A position sensor's shaft must follow a servo's output gear without any play, although the two axes may lie 0.2 mm apart in any direction. The shaft is 3 mm across with two flats 1.5 mm apart, and enters from below. The gear has a pocket in its underside, 5.44 mm along X, 10.2 mm along Y and 1.5 mm high, with its upright corners rounded to 0.3 mm, centred on its axis; the shaft's flats lie along X. Only the sensor's small friction torque is passed, over 270 degrees of travel. Each servo needs one, which makes 100,000 a year, and it works close to greased gears.

To float in both directions and still have no play, the part must slide one way on the shaft and the other way in the pocket, sprung at each place. Acetal slides well and takes the bending, and it moulds in one shot.

A slot 3.5 x 1.46 mm grips the 1.5 mm flats and lets the shaft move 0.25 mm either way along X. The end walls run out along Y into four legs, 0.8 mm thick and 9.6 mm over their ends, which leaves 0.3 mm either way to the pocket's end walls.

A toe on each leg brings the width to 5.6 mm, so the pocket bends each leg by 0.08 mm. Over a free length of 2.8 mm, to the middle of the toe's flat face, that is a strain of 3 x 0.8 x 0.08 / (2 x 2.8²) = 1.2%, and about 1.8 N a leg.

The upright outer corner at each toe's end is rounded to 0.3 mm, like the pocket's corners, which frees the whole 0.3 mm along Y, where 0.2 mm is needed. Square ends would stand just where the pocket's corner radii begin; 0.2 mm further on, the radius is 0.3 - √(0.3² - 0.2²) = 0.08 mm in from the side wall, so it would bend two of the legs further and push the shaft sideways.

The toes' tops are bevelled to enter the pocket, and the slot's mouth is chamfered to find the flats.

The part in CadQuery (millimetres):

```python
"""Coupling. A slotted frame whose end walls run out into four spring legs, each with a toe."""

import cadquery as cq

LEAD_IN = 0.3
COUPLING_T, COUPLING_WALL, COUPLING_SPAN = 1.4, 0.8, 9.6
SLOT_L, SLOT_W = 3.5, 1.46
TOE_L = 0.6
TOE_H = 0.25
TOE_R = 0.3                                     # as the pocket's corners
COUPLING_L = SLOT_L + 2 * (COUPLING_WALL + TOE_H)

coupling = (
    cq.Workplane("XY")
    .rect(SLOT_L + 2 * COUPLING_WALL, SLOT_W + 2 * COUPLING_WALL)
    .extrude(COUPLING_T)
)
legs = (
    cq.Workplane("XY")
    .rarray(SLOT_L + COUPLING_WALL, 1, 2, 1)
    .rect(COUPLING_WALL, COUPLING_SPAN)
    .extrude(COUPLING_T)
)
coupling = coupling.union(legs)

# The toes' tops lead into the pocket, and the slot's mouth finds the flats
x = COUPLING_L / 2 - TOE_H
for y in (COUPLING_SPAN / 2, TOE_L - COUPLING_SPAN / 2):
    toe = (
        cq.Workplane("XZ", origin=(0, y, 0))
        .polyline([(x, 0), (x + TOE_H, 0), (x + TOE_H, COUPLING_T - LEAD_IN), (x, COUPLING_T)])
        .close()
        .extrude(TOE_L)
    )
    coupling = coupling.union(toe).union(toe.mirror("YZ"))

# The toes' outer corners are rounded, to float clear of the pocket's corners
outline = (
    cq.Workplane("XY")
    .rect(COUPLING_L, COUPLING_SPAN)
    .extrude(COUPLING_T)
    .edges("|Z")
    .fillet(TOE_R)
)
slot = cq.Workplane("XY").rect(SLOT_L, SLOT_W).extrude(COUPLING_T)
mouth = cq.selectors.BoxSelector(
    (-(SLOT_L + COUPLING_WALL) / 2, -(SLOT_W + COUPLING_WALL) / 2, -LEAD_IN),
    ((SLOT_L + COUPLING_WALL) / 2, (SLOT_W + COUPLING_WALL) / 2, LEAD_IN),
)
coupling = coupling.intersect(outline).cut(slot).edges(mouth).chamfer(LEAD_IN)

result = coupling
```
